A robot's head, about 7 kg with its screen, hangs on two upright posts by this one bracket, which is needed 100 times a year. Taking the posts' front plane at the height of their tops as datum, midway between them, the posts are 30 mm wide and centred 90 mm to either side, and M6 screws come forward through each at 18 and 125 mm down; the head's 2 mm aluminium side walls have their inner faces 205 mm either side, and its floor crosses the plane 157 mm down and falls forward at 14 degrees. People shove the head with 250 N, rearward, 122 mm above the post tops; cables rise from the open posts and must stay free, and the head has to come off the posts for repair.

The shove acts 140 mm above the upper screws. Over the 107 mm between the screw rows this presses the upper row on the posts with about 580 N and pulls the lower row with 330 N. So the bracket needs height and a stiff path out to the side walls.

I fold a channel from 2.5 mm 5052, 410 mm long, to be welded between the side walls. Its web stands against the posts from their tops down to the floor. Both 35 mm flanges point forward, away from the cables, and the lower one is bent to the floor's 14° and lies on it.

From post to side wall is 115 mm. With 290 N per post that gives 33 N m. The lower row pulls the other way, so I count only the upper flange and half the web, 0.87 cm³: about 38 MPa in the flange's edge, against the 65 MPa or so at which 5052 yields where welding has softened it.

Clinch nuts in the web take the four M6 screws, so the head lifts off without a spanner inside.

The model, in FreeCAD:

```python
"""Head bracket. A channel from side to side, which carries the head on the masts, the two posts.

x runs rearward and z up; the posts' front plane is at x = 201 and their tops are at z = 200.
"""

import math
import FreeCAD as App
import Part
from FreeCAD import Vector

SKIN = 2
STAY = 2.5
TUBE = 30
CLINCH = {4: (5.4, 7.9, 2), 6: (8.7, 11, 4)}  # shank, body, height
RAKE = 14  # the head's floor rises to the rear
RISE = math.tan(math.radians(RAKE))
SLANT = 1 / math.cos(math.radians(RAKE))
X, Y = Vector(1, 0, 0), Vector(0, 1, 0)
SIDES = (-1, 1)
RAIL_ENDS = (-632, 670)
CROSS_X = (-405, 405, RAIL_ENDS[1] - TUBE / 2)
MAST, MAST_X, MAST_Y, MAST_Z = (40, 30, 3, 1), CROSS_X[0] - TUBE / 2 - 20, 90, (362, 1040)
MAST_FRONT = MAST_X - MAST[0] / 2
HEAD_BRACKET_Z = (915, 1022)
HEAD_BRACKET_FLANGE = 35
HEAD_AT = Vector(-661, 0, 840)
HEAD_HALF = 207
CHIN_X = 36


def floor_z(x, above=0):
    return (x - CHIN_X) * RISE + above * SLANT


def round_corners(shape, radius, corners):
    """Round the edges along y whose middles are at corners (x, z)."""
    middles = [Vector(x, 0, z) for x, z in corners]
    edges = [e for e in shape.Edges if any((e.CenterOfMass - m).Length < 1e-3 for m in middles)]
    return shape.makeFillet(radius, edges)


HEAD_BRACKET_SCREWS = [(side * MAST_Y, z - HEAD_AT.z) for side in SIDES for z in HEAD_BRACKET_Z]

x, top = MAST_FRONT - HEAD_AT.x, MAST_Z[1] - HEAD_AT.z
tip = x - HEAD_BRACKET_FLANGE
half = HEAD_HALF - SKIN
rake = math.radians(RAKE)

outer = [(tip, top), (x, top), (x, floor_z(x, SKIN)), (tip, floor_z(tip, SKIN))]
inner = [
    (tip - STAY * math.sin(rake), floor_z(tip, SKIN) + STAY * math.cos(rake)),
    (x - STAY, floor_z(x - STAY, SKIN + STAY)),
    (x - STAY, top - STAY),
    (tip, top - STAY),
]
points = [Vector(px, -half, pz) for px, pz in outer + inner]
bracket = Part.Face(Part.makePolygon(points + points[:1])).extrude(Y * (2 * half))

# folded sheet; the inner radius is one gauge
bracket = round_corners(bracket, 2 * STAY, outer[1:3])
bracket = round_corners(bracket, STAY, inner[1:3])

holes = [Part.makeCylinder(CLINCH[6][0] / 2, 3 * STAY, Vector(x - 2 * STAY, y, z), X) for y, z in HEAD_BRACKET_SCREWS]
bracket = bracket.cut(holes)

result = bracket
Part.show(result)
```
